Task: a fixed ring round a drone's spinning spray disc, which breaks the drops a second time as they leave the rim. Annual need, 1,000.

Datum is the flat underside of the feed head, on the disc's axis; depths run downward.
- Feed head: flat from 22 to 36 mm diameter. Inside that, a spigot of 22 mm diameter, slightly tapered, stands 2 mm down. The ring is carried here.
- Disc: 72 mm diameter, rim from 9 to 11 mm deep, with ribs on top that rise to 7.5 mm deep.

The disc turns at up to 14,000 rpm, so liquid leaves at 53 m/s, up to 3 L/min. Nothing may touch the disc. Drops must get out sideways and downward without pooling. The liquid may be pesticide or fertiliser, and the unit is hosed down daily.

Thirty-six small teeth in a ring are a job for a mould, not a cutter. I choose glass-filled nylon, PA6-GF30, parted at the rim so that the teeth draw straight out of the tool.

The teeth stand on a radius of 38.6 mm and taper from 2.6 to 1.9 mm. Their inner sides clear the disc's rim by about 1.7 mm. They reach 9.8 mm deep, just past the rim's upper edge, where the liquid leaves. At a pitch of 6.7 mm, nearly 5 mm stays open between neighbours, so broken drops can pass.

The plate above them is 2 mm thick and slopes down outward. It ends in a short skirt at 88 mm diameter and 6.5 mm deep, above the disc's rim, which leaves the spray's way out free.

A bore of 22.2 mm at its top and 22.1 mm at its lower end centres the ring on the spigot, and the flat round it is the bonding face. A 22.0 mm bore would have no clearance at that face. The spigot tapers only to 21.8 mm over its 2 mm, so such a bore, moulded 0.1 mm small, would bind 1 mm short of the face. With 0.2 mm of clearance, bore and spigot may each stray by 0.1 mm and the ring still seats. At nominal size it can sit 0.1 mm off centre, which takes little from the teeth's 1.7 mm.

The part in build123d (millimetres):

```python
"""Atomizer shroud. Its ring of teeth breaks the drops a second time.

z points up along the disc's axis; the feed head's flat underside, from which depths are measured, is at z = -272.
"""

from math import cos, radians, sin
from build123d import *

def polar(radius, angle):
    return radius * cos(radians(angle)), radius * sin(radians(angle))


HEAD_BOTTOM = -272
DISC_Z = -283
SHROUD_D = 88


def outline(points, plane=Plane.XY):
    """A closed sketch through points (x, y), or (x, y, radius) at a rounded corner."""
    if sum(a[0] * b[1] - a[1] * b[0] for a, b in zip(points, [*points[1:], points[0]])) < 0:
        points = points[::-1]
    with BuildSketch(plane) as sketch:
        Polygon(*(p[:2] for p in points), align=None)
        for x, y, radius in (p for p in points if len(p) == 3):
            fillet(sketch.vertices().sort_by_distance((x, y, 0))[0], radius)
    return sketch.sketch


def about_z(profile):
    """The half section of a round piece on the z axis, from points (radius, z)."""
    return outline(profile, Plane.XZ)


def cone(d0, d1, start, end):
    way = Vector(end) - Vector(start)
    return Solid.make_cone(d0 / 2, d1 / 2, way.length, Plane(start, z_dir=way))


top, r = HEAD_BOTTOM, SHROUD_D / 2
with BuildPart() as part:
    # The bore clears the feed head's spigot by at least 0.1 a side
    revolve(about_z([(11.1, top), (20, top), (r - 0.2, top - 2.5, 1.5), (r, top - 6.5), (r - 1.8, top - 6.5), (r - 2, top - 4.4), (20, top - 2), (11.05, top - 2)]), Axis.Z)
    add([cone(2.6, 1.9, (*polar(38.6, 10 * k), top - 3.5), (*polar(38.6, 10 * k), DISC_Z + 1.2)) for k in range(36)])

result = part.part
```
